Between the first and second gear stages of a drum motor, a shaft takes up to 171 N m at 131 rpm from a keyed wheel and passes it to a 55-tooth wheel, module 2.5 with 13 degrees of left-hand helix, 110.3 mm away between centres. From the outer face of its 40 x 90 x 23 bearing, the 55-tooth wheel lies at 30 to 66 mm, the keyed wheel's hub, with a 35 mm bore, at 71 to 116 and a 30 x 62 x 16 bearing at 116 to 132. The keyed wheel has right-hand teeth of the same angle under 2.2 kN, the shaft has to enter the gear housing endwise through the larger bearing's 90 mm bore, and 600 are made a year.

The centre distance fixes the pinion at 31 teeth. It is 84.5 mm over its tips and so passes the 90 mm bore with almost 3 mm all round. The keyed wheel already waits inside, and the shaft is pushed through it.

The pinion's right-hand helix matches that of the keyed wheel, so the two thrusts oppose each other: 1.0 kN less 0.5 leaves about 0.5 kN for the bearings.

The teeth carry 171 N m / 39.8 mm = 4.3 kN. Case-hardened 16MnCr5 gives them hard flanks over a tough core. Beyond the teeth, torque twists only the 35 mm seat, at about 21 MPa.

The wheel's hub stands against the pinion's end face. The step down to 30 mm lies 0.5 mm inside the hub, so the small bearing meets the wheel and clamps no gap. A 2 mm collar keeps the large bearing off the teeth, and an M12 thread in that end draws the shaft out.

Turning from bar and hobbing form it; seats and flanks are ground after hardening.

The model, in CadQuery:

```python
"""Countershaft.

z = 0 is the middle of the pinion, 48 mm from the outer face of the 40 mm bearing, and z runs toward the 30 mm one.
A name that ends in _X is a station along the drum's axis, from the middle of its shell.
"""

from math import acos, atan, cos, degrees, pi, radians, sin, tan
import cadquery as cq

EDGE = 1
SEAT = 0.01
HUB_PRESS = 0.02
UNDERCUT = (0.8, 0.3, 2.5, 15)  # DIN 509 E at ground shoulders: radius, depth, width, ramp
CENTRE_D = 6.7  # 60 degree centre holes
PULLER_THREAD, PULLER_CENTRE_D = (12, 28), 18  # DIN 332 D M12, by which the shaft is drawn out
PITCH = {5: 0.8, 6: 1, 8: 1.25, 10: 1.5, 12: 1.75, 16: 2}  # ISO 261 coarse
PINION_BEARING = (40, 90, 23)  # 6308-2RS
WHEEL_BEARING = (30, 62, 16)  # 6206-2RS
KEY = {35: (10, 8, 40, 5, 3.3), 40: (12, 8, 63, 5, 3.3), 55: (16, 10, 63, 6, 4.3)}
KEY_CORNER = 0.3  # radius at the floor of seat and keyway
PRESSURE_ANGLE, HELIX, TIP_CHAMFER, THINNING = 20, 13, 1, 0.12  # each tooth is thinned by half the backlash
ROOT_ROUND = 0.42  # modules: what a hob of ISO 53 profile A generates
MODULE_2 = 2.5
COUNTER_TEETH = 31
SECOND_MESH_X = -174
COUNTER_W = 46
FIRST_SEAT_D = 35
PINION_BEARING_X = -222
COUNTER_COLLAR_D = 50
CAGE_X = (-200, -106)


def polar(r, angle):
    return cq.Vector(r * cos(radians(angle)), r * sin(radians(angle)))


def outline(*corners, zero=0):
    """A closed outline through (r, z) corners, with z counted from zero. A third number rounds the corner, or chamfers it if negative."""
    points = [(c[0], c[1] - zero) for c in corners]
    sketch = cq.Sketch().polygon([*points, points[0]])
    for r, z, size in (c for c in corners if len(c) == 3):
        corner = sketch.reset().vertices(cq.selectors.NearestToPointSelector((r, z - zero, 0)))
        sketch = corner.fillet(size) if size > 0 else corner.chamfer(-size)
    return sketch.reset()


def undercut(d, z, side, size=UNDERCUT):
    """The corners, in rising z, of the relief between a shoulder at z and the ground seat on that side of it."""
    radius, depth, width, ramp = size
    return [(d / 2 - depth, z, radius), (d / 2 - depth, z + side * (width - depth / tan(radians(ramp)))), (d / 2, z + side * width)][::side]


def centre_hole(z, side, d=CENTRE_D):
    """The corners, in the order of the outline, of the centre hole in a shaft that lies on that side of z."""
    return [(0, z + side * d / 2 / tan(radians(30))), (d / 2, z)][::side]


def tapped(d, depth, z):
    """A blind thread from z upward, drilled three pitches deeper, with the drill's point."""
    core_d, core_depth = round(d - PITCH[d] + 0.01, 1), depth + 3 * PITCH[d]
    return (
        cq.Workplane("XZ", origin=(0, 0, z))
        .polyline([(0, 0), (d / 2, 0), (d / 2, depth), (core_d / 2, depth), (core_d / 2, core_depth), (0, core_depth + 0.3 * core_d)])
        .close()
        .revolve(360, (0, 0, 0), (0, 1, 0))
    )


def key_seat(d, z):
    """The seat of a parallel key on a shaft of diameter d, at angle 0."""
    width, height, length, depth, _ = KEY[d]
    return (
        cq.Workplane("YZ", origin=(d / 2 - depth, 0, z))
        .slot2D(length, width, 90)
        .extrude(height)
        .faces("<X")
        .edges()
        .fillet(KEY_CORNER)
    )


def pitch_radius(module, teeth, helix=0):
    return module * teeth / 2 / cos(radians(helix))


def tooth_tips(module, teeth, middle, width, helix=0):
    """The two chamfered corners of a gear's blank."""
    return [(pitch_radius(module, teeth, helix) + module, middle + side * width / 2, -TIP_CHAMFER) for side in (-1, 1)]


def gap_outline(module, teeth, helix=0):
    """The gap between two involute teeth, centred on x, rounded at their roots and open past their tips."""
    pitch_r, pressure = pitch_radius(module, teeth, helix), atan(tan(radians(PRESSURE_ANGLE)) / cos(radians(helix)))
    base_r, root_r, mouth_r = pitch_r * cos(pressure), pitch_r - 1.25 * module, pitch_r + 1.15 * module
    rounding = module * ROOT_ROUND
    foot_r = root_r + rounding

    def half(r):
        roll = acos(base_r / r)
        return degrees(pi / 2 / teeth + THINNING / 2 / pitch_r + tan(roll) - roll - tan(pressure) + pressure)

    radii = [foot_r + (mouth_r - foot_r) * (k / 5) ** 1.5 for k in range(6)]
    floor = half(foot_r) - degrees(rounding / root_r)
    edges = [cq.Edge.makeThreePointArc(polar(root_r, -floor), polar(root_r, 0), polar(root_r, floor))]
    for side in (1, -1):
        edges.append(cq.Edge.makeTangentArc(polar(root_r, side * floor), polar(1, side * (floor + 90)), polar(foot_r, side * half(foot_r))))
        edges.append(cq.Edge.makeSpline([polar(r, side * half(r)) for r in radii]))
    edges.append(cq.Edge.makeThreePointArc(polar(mouth_r, -half(mouth_r)), polar(mouth_r, 0), polar(mouth_r, half(mouth_r))))
    return cq.Wire.assembleEdges(edges)


def tooth_gaps(module, teeth, width, helix):
    """What the hob takes from a blank about z = 0, where a tooth is centred on x. A positive helix is right-handed."""
    run = width + 2 * TIP_CHAMFER
    twist = degrees(run * tan(radians(helix)) / pitch_radius(module, teeth, helix))
    gap = (
        cq.Workplane("XY")
        .add(gap_outline(module, teeth, helix))
        .toPending()
        .twistExtrude(run, twist)
        .translate((0, 0, -run / 2))
    )
    first = 180 / teeth - twist / 2
    return cq.Workplane("XY").newObject(
        [gap.rotate((0, 0, 0), (0, 0, 1), first + 360 * k / teeth).val() for k in range(teeth)]
    )


FIRST_HUB_X = (SECOND_MESH_X + COUNTER_W / 2, CAGE_X[1])


def countershaft_section():
    big, seat, small = PINION_BEARING[0] + SEAT, FIRST_SEAT_D + HUB_PRESS, WHEEL_BEARING[0] + SEAT
    collar, step, end = PINION_BEARING_X + PINION_BEARING[2], FIRST_HUB_X[1] - 0.5, CAGE_X[1] + WHEEL_BEARING[2]  # the bearing meets the wheel, not the step
    return outline(*centre_hole(PINION_BEARING_X, 1, PULLER_CENTRE_D), (big / 2, PINION_BEARING_X, -EDGE), *undercut(big, collar, -1), (COUNTER_COLLAR_D / 2, collar),
                   (COUNTER_COLLAR_D / 2, SECOND_MESH_X - COUNTER_W / 2, 1), *tooth_tips(MODULE_2, COUNTER_TEETH, SECOND_MESH_X, COUNTER_W, HELIX),
                   *undercut(seat, FIRST_HUB_X[0], 1), (seat / 2, step, -0.5), *undercut(small, step, 1), (small / 2, end, -EDGE), *centre_hole(end, -1), zero=SECOND_MESH_X)


seat = key_seat(FIRST_SEAT_D, sum(FIRST_HUB_X) / 2 - SECOND_MESH_X)
thread = tapped(*PULLER_THREAD, PINION_BEARING_X - SECOND_MESH_X)
shaft = (
    cq.Workplane("XZ")
    .placeSketch(countershaft_section())
    .revolve(360, (0, 0, 0), (0, 1, 0))
    .cut(seat)
    .cut(thread)
    .cut(tooth_gaps(MODULE_2, COUNTER_TEETH, COUNTER_W, HELIX))
)

result = shaft
```
